Two 6205 ball bearings carry a combat robot's wheel hub on a fixed 25 mm axle, with 70 mm between their facing sides. Their outer rings are already held apart at that distance. What is missing is the piece between the inner rings, which are 33.6 mm across at the face. A bolt in the axle's end clamps the stack with about 25 kN, and that force must not reach the balls. The robot is at its weight limit, so grams count. Four are needed a year.

If this tube is shorter than the spacing of the outer rings, the end bolt loads the balls sideways. Length and squareness therefore matter most, with both ends faced on the lathe. A length of 70 mm would be too short: on a section of 244 mm2, 25 kN squeezes the aluminium by 0.10 mm, the inner rings would come that much too close, and once the bearings' play was used up the bolt would load the balls. I therefore make the tube 70.1 mm long, and the bolt brings it down to 70 mm.

I turn it from 6061-T6 tube. It weighs about 46 g, where steel would weigh 134 g, so the four save 0.35 kg. The bore is 25.5 mm, which clears the axle along the whole length. The outside is 31 mm, inside the edge of the inner rings. The inner rings' own bore corners take 1 to 1.5 mm a side, so contact begins only at 27 to 28 mm. With 0.5 mm chamfers outside, as in the bore, each end face would reach out to 30 mm. That would leave 134 to 91 mm2, on which 25 kN presses with 186 to 274 MPa, against a yield of about 275 MPa: at worst there would be no margin. The outer chamfers are therefore only 0.2 mm and the end faces reach out to 30.6 mm, which leaves at least 120 mm2 and at most 209 MPa.

The model, in build123d:

```python
"""Inner spacer."""

from math import hypot
from build123d import *

EDGE = 0.5  # lead-in chamfers
OUTER_EDGE = 0.2  # smaller, to leave the end faces enough contact with the inner rings
SQUEEZE = 0.1  # the end bolt shortens the tube by this much
AXLE_D = 25
BEARING_W = 15
COLLAR_D = 32
HUB_Y0 = 183
HUB_Y1 = 286
HUB_LIP = 3
BEARING_Y = (HUB_Y0 + HUB_LIP, HUB_Y1 - BEARING_W)
SPACER_L = BEARING_Y[1] - BEARING_Y[0] - BEARING_W


def turned(profile):
    """A body of revolution about z from (radius, z) corners; a third number is a chamfer there."""
    points = []
    for before, (r, z, *size), after in zip(profile[-1:] + profile[:-1], profile, profile[1:] + profile[:1]):
        for other in (before, after) if size else (None,):
            step = size[0] / hypot(other[0] - r, other[1] - z) if size else 0
            points.append((r + (other[0] - r) * step, z + (other[1] - z) * step) if size else (r, z))
    with BuildPart() as body:
        with BuildSketch(Plane.XZ):
            Polygon(*points, align=None)
        revolve(axis=Axis.Z)
    return body.part


bore = AXLE_D + 0.5
outside = COLLAR_D - 1
length = SPACER_L + SQUEEZE  # before the bolt is tightened
edge = EDGE

size = (edge,) if edge else ()

result = turned([(bore / 2, 0, *size), (outside / 2, 0, OUTER_EDGE), (outside / 2, length, OUTER_EDGE), (bore / 2, length, *size)])
```
